The user selects off, half or full heat with this knob, over 90° of turn. It sits in a round well, 47.5 mm across, in the heater's side. From the well's floor a 6 mm shaft, flatted to 4.6 mm, rises 16.5 mm. Two opposite arcs, 18.3 to 20.3 mm from the axis and 6 mm high, stand on that floor as end stops; their end faces lie 0.75 mm beyond radial lines 2° past each end position, counted from the way the flat faces at off. A hand may force 2 Nm against them. A dark disc, 28 mm by 1.8 mm, with two 2.5 mm pegs 18 mm apart and a 3.5 mm round notch in its edge, goes on the front, and a spring ring for a 9.5 mm hub is available. 60,000 a year, indoors.

I mould it in white PC-ABS V0, hollow from behind, 46 mm across and 20 mm high. The skirt is about 2 mm thick, and the front is cored out behind its thick outer ring to keep the wall even.

Two ribs, 1.5 mm wide, stand inside the skirt, one on the side that the shaft's flat faces and one opposite. They overlap the stops by 5 mm in height, with the knob 1 mm off the floor. At 2 Nm each takes 2000 / (2 × 19.3) = 52 N, so the hand's force goes into the well and not the switch. The rib's root sees about 47 MPa, near the material's limit, so I'll test it.

The D-shaped bore is 0.03 mm under the shaft, with a tapered lead. A slit lets the 9.5 mm hub give, and the spring ring keeps it tight as the plastic relaxes. The disc's recess leaves a white pip standing in its notch as the pointer.

The part in FreeCAD (millimetres):

```python
"""Knob."""

import math

import FreeCAD as App
import Part
from FreeCAD import Vector

DRAFT = 1
RIB, RIB_DRAFT = 1.5, 0.5
KNOB_D = 46
KNOB_H = 20
KNOB_WALL = 2
KNOB_EDGE_R = 3
DISC_D, DISC_T, POINTER_D = 28, 1.8, 3.5
SHAFT_D, SHAFT_FLAT, SHAFT_IN = 6, 4.6, 15.5  # 6 mm D shaft
COLLET_D = 9.5
COLLET_Z = 6.5
SLIT_W = 1.5
PEG_D = 2.5
PEG_PITCH = 18
STOP_R = 18.3


def d_section(under=0):
    r = (SHAFT_D - under) / 2
    x = SHAFT_FLAT - SHAFT_D / 2 - under / 2
    return r, x


def drafted(r, h, angle):
    return Part.makeCone(r, r - h * math.tan(math.radians(angle)), h)


def rectangle(x, length, width, z):
    x1, x2, y = x - length / 2, x + length / 2, width / 2
    return Part.makePolygon(
        [
            Vector(x1, -y, z),
            Vector(x2, -y, z),
            Vector(x2, y, z),
            Vector(x1, y, z),
            Vector(x1, -y, z),
        ]
    )


def xz_prism(points, width):
    pts = [Vector(x, -width / 2, z) for x, z in points]
    face = Part.Face(Part.makePolygon(pts + pts[:1]))
    return face.extrude(Vector(0, width, 0))


floor = KNOB_H - DISC_T
knob = drafted(KNOB_D / 2, KNOB_H, 2 * DRAFT)
top_edges = [e for e in knob.Edges if e.BoundBox.ZMin > KNOB_H / 2]
knob = knob.makeFillet(KNOB_EDGE_R, top_edges)
cavity = drafted(KNOB_D / 2 - KNOB_WALL, floor - KNOB_WALL, 2 * DRAFT)
groove_pos = Vector(0, 0, floor - KNOB_WALL)
groove = Part.makeCylinder(KNOB_D / 2 - KNOB_WALL - 1.5, DISC_T, groove_pos).cut(
    Part.makeCylinder(DISC_D / 2 + KNOB_WALL, DISC_T, groove_pos)
)
knob = knob.cut(cavity).cut(groove)

rib_l = KNOB_D / 2 - KNOB_WALL / 2 - STOP_R - 0.3
rib_h = floor - 0.1
rib_grow = 2 * rib_h * math.tan(math.radians(RIB_DRAFT))
rib_x = STOP_R + rib_l / 2
rib = Part.makeLoft(
    [
        rectangle(rib_x, rib_l, RIB, 0),
        rectangle(rib_x, rib_l + rib_grow, RIB + rib_grow, rib_h),
    ],
    True,
    True,
)
knob = knob.fuse(rib).fuse(rib.rotated(Vector(0, 0, 0), Vector(0, 0, 1), 180))

collet = drafted(COLLET_D / 2, floor - KNOB_WALL - COLLET_Z, -RIB_DRAFT)
collet.translate(Vector(0, 0, COLLET_Z))
slit_top = SLIT_W / 2 - (SHAFT_IN - COLLET_Z) * math.tan(math.radians(RIB_DRAFT))
slit = xz_prism(
    [
        (-SLIT_W / 2, COLLET_Z),
        (SLIT_W / 2, COLLET_Z),
        (slit_top, SHAFT_IN),
        (-slit_top, SHAFT_IN),
    ],
    COLLET_D + 1,
)

r, x = d_section(0.03)
shaft = Part.makeCylinder(r, SHAFT_IN).cut(
    Part.makeBox(r, 2 * r, SHAFT_IN, Vector(x, -r, 0))
)

r, x = d_section(-0.8)
lead_h, lead_angle = 1.5, 17
lead_in = drafted(r, lead_h, lead_angle)
lead_in.translate(Vector(0, 0, COLLET_Z))
lead_in = lead_in.cut(
    xz_prism(
        [
            (x, COLLET_Z),
            (2 * r, COLLET_Z),
            (2 * r, COLLET_Z + lead_h),
            (x - lead_h * math.tan(math.radians(lead_angle)), COLLET_Z + lead_h),
        ],
        2 * r + 1,
    )
)
knob = knob.fuse(collet).cut(slit).cut(shaft).cut(lead_in)

pointer = Part.makeCylinder(
    POINTER_D / 2 - 0.1, DISC_T, Vector(-DISC_D / 2, 0, floor)
)
recess = Part.makeCylinder(DISC_D / 2 + 0.1, DISC_T, Vector(0, 0, floor)).cut(pointer)
knob = knob.cut(recess)
for y in (-PEG_PITCH / 2, PEG_PITCH / 2):
    knob = knob.cut(Part.makeCylinder(PEG_D / 2 + 0.15, KNOB_H, Vector(0, y, 0)))

result = knob.removeSplitter()
Part.show(result)
```
